A battery box hangs under the spine strip of a toy jet, on two long M3.5 screws. At the rear screw something must hold the two 15 mm apart while the child tightens the screw, perhaps to 300 N.

Measured from the box's flat top: a round spigot, 5.8 mm across and 2 mm high, surrounds the screw hole, and the spine's underside is at 15 mm. The tail strips stand on either side, with their inner faces 7.7 mm from the screw's axis.

The child gets the box with this piece already on it, and it must not drop off while the box is handled. Part of it can be seen from the side. Yearly number: 30,000.

The spacer is a plain tube with a socket at its foot. The socket is 5.72 mm wide, 0.08 mm under the spigot, so it plugs on and stays. It is 2.2 mm deep against the spigot's 2 mm. The tube's end therefore stands on the box's top, and tightening the screw doesn't load the spigot.

That end is the weakest place. An outside diameter of 8 mm leaves a ring of at least 24 mm² round the socket, and 300 N over it is 12.5 MPa, well within what ABS bears. The tail strips stay 3.7 mm away.

The bore is 4.2 mm at the spine end, and widens toward the box with a draft of 0.6 degrees. The outside widens the same way, so the tube leaves the mould easily, and the wide end makes a natural parting line. Moulding in coloured ABS also gives a finished surface where the piece is seen.

The model, in CadQuery:

```python
"""Red spacer."""

import math

import cadquery as cq

HOLE = 4.2
RIB_DRAFT = 0.6
SPACER_L, SPACER_D = 15, 8
SPIGOT_L, SPIGOT_D, SPIGOT_PRESS = 2, 5.8, 0.08  # the red spacer plugs on here

SOCKET_R = (SPIGOT_D - SPIGOT_PRESS) / 2
SOCKET_L = SPIGOT_L + 0.2
SLOPE = math.tan(math.radians(RIB_DRAFT))

# half section: the outside narrows towards the top, the hole widens towards the socket
result = (
    cq.Workplane("XZ")
    .polyline(
        [
            (SOCKET_R, 0),
            (SPACER_D / 2, 0),
            (SPACER_D / 2 - SPACER_L * SLOPE, SPACER_L),
            (HOLE / 2, SPACER_L),
            (HOLE / 2 + (SPACER_L - SOCKET_L) * SLOPE, SOCKET_L),
            (SOCKET_R, SOCKET_L),  # socket for the box's spigot
        ]
    )
    .close()
    .revolve(360, (0, 0, 0), (0, 1, 0))
)
```
